Over the service opening at the tail of an outdoor vehicle goes a removable cover. Its deck is 400 mm wide and ends in a 45 degree slope, 48 long, with three M4 threads halfway down, at the middle and 150 either side. Measured forward from the deck's rear edge, the opening runs from 19 to 89 mm and is 312 wide. A 3 mm foam gasket, 8 wide, surrounds it and should be squeezed to 2. Two ramped hooks, welded under the cover, grip the opening's front edge as the cover slides forward and down. Another lid ends 136 mm ahead of the datum. Tracks throw mud at the sides; 150 a year.

With the hooks holding the front, screws are needed only on the slope. The cover is 1.5 mm DC01 steel, laser cut, with one bend for the slope and one for each side flange.

The slope seats directly on the tail, while the flat part rides 2 mm above the deck, which sets the gasket's squeeze. The flat part starts 107 mm ahead of the deck's rear edge. That is 10 past the gasket and 29 short of the other lid.

The flanges hang outside the hull with 1 mm of play a side and reach 31.5 mm below the deck, against thrown mud. Their ends are cut at 45 degrees. At the rear this alone would leave the lower corner of each flange as a sharp 45 degree point, which can cut the hand that takes the cover off, so both points are rounded to a 3 mm radius. That draws them back 4 mm and bares the slope's square lower corners beside them, which have the same radius.

The cover moves a little along the slope as it goes home. Three slots, 4.5 × 7.5, let the screws start before it is there.

The model, in build123d:

```python
"""Rear cover. Its slope seats on the hull's tail; the side flanges hang outside the hull's sides.

x runs across from the middle, y toward the tail, z up from the floor: the deck's rear edge lies at y = 534, z = 265.
"""

import math
from build123d import *

SKIN_T = 1.5  # the cover's sheet
CLEAR = {3: 3.4, 4: 4.5, 5: 5.5, 6: 6.6, 8: 9}  # clearance holes, ISO 273
HULL_W = 400
DECK_Z = 265
DECK_L = 534
TAIL = 34  # 45 degree slope behind the deck
COVER_Y = 427
COVER_DROP = 35
COVER_GAP = 2  # on its squeezed gasket
COVER_PLAY = 1  # beside each side of the hull
COVER_SCREW_X = (-150, 0, 150)  # on the tail slope
COVER_SLOT = 3  # along the slope: the screws start before the cover is home
COVER_ROUND = 3  # radius of the lower rear corners, which a hand meets
TAIL_SLOPE = Plane(origin=(0, DECK_L + TAIL / 2, DECK_Z - TAIL / 2), x_dir=(1, 0, 0), z_dir=(0, 1, 1))


def beside(line, distance):
    """The polyline that runs at a distance on the right of another."""
    ways = [(Vector(b) - Vector(a)).normalized() for a, b in zip(line, line[1:])]
    normals = [Vector(w.Y, -w.X) for w in ways]
    mitres = [(a + b) / (1 + a.dot(b)) for a, b in zip(normals[:1] + normals, normals + normals[-1:])]
    return [tuple(Vector(p) + m * distance)[:2] for p, m in zip(line, mitres)]


def outline(points, radii=None):
    """A polygon; radii maps corners to their fillets."""
    with BuildSketch(mode=Mode.PRIVATE) as shape:
        with BuildLine():
            Polyline(*points, close=True)
        make_face()
        for point, radius in (radii or {}).items():
            fillet(shape.vertices().sort_by_distance((*point, 0))[0], radius)
    return shape.sketch


def bent(line, thickness):
    """Section of a sheet that lies on the right of a line, bent with an inner radius of one thickness."""
    other, radii = beside(line, thickness), {}
    for a, b, c, twin in zip(line, line[1:], line[2:], other[1:]):
        left = (Vector(b) - Vector(a)).cross(Vector(c) - Vector(b)).Z > 0
        radii[b], radii[twin] = (thickness, 2 * thickness) if left else (2 * thickness, thickness)
    return outline(line + other[::-1], radii)


top = DECK_Z + COVER_GAP + SKIN_T
foot = top - COVER_DROP
under = [(DECK_L + DECK_Z - foot, foot), (DECK_L - COVER_GAP, top - SKIN_T), (COVER_Y, top - SKIN_T)]
flat = HULL_W / 2 + COVER_PLAY - SKIN_T  # half the width between the side bends
side = flat + 2 * SKIN_T
bend_end = DECK_L - COVER_GAP - SKIN_T * math.tan(math.radians(22.5))
neck = top - 2 * SKIN_T
with BuildPart() as cover:
    with BuildSketch(Plane.XZ.offset(-COVER_Y)):
        add(bent([(-side, foot), (-side, top), (side, top), (side, foot)], SKIN_T))
    extrude(amount=COVER_Y - bend_end)
    with BuildSketch(Plane.YZ):
        add(outline([(COVER_Y, neck), (COVER_Y + neck - foot, foot), (COVER_Y, foot)]))
    extrude(amount=side, both=True, mode=Mode.SUBTRACT)
    with BuildSketch(Plane.YZ.offset(-side), Plane.YZ.offset(side - SKIN_T)):
        add(outline([(bend_end, neck), (bend_end, foot), (under[0][0] + SKIN_T, foot), (under[0][0] + SKIN_T + foot - neck, neck)], {(under[0][0] + SKIN_T, foot): COVER_ROUND}))
    extrude(amount=SKIN_T, dir=(1, 0, 0))
    with BuildSketch(Plane.YZ):
        add(bent(under, SKIN_T))
    extrude(amount=flat, both=True)
    fillet(cover.edges().filter_by(Axis((0, 0, 0), (0, 1, 1))), COVER_ROUND)  # the slope's lower corners
    with BuildSketch(TAIL_SLOPE):
        with Locations(*[(x, 0) for x in COVER_SCREW_X]):
            SlotCenterToCenter(COVER_SLOT, CLEAR[4], rotation=90)
    extrude(amount=SKIN_T, mode=Mode.SUBTRACT)

result = cover.part
```
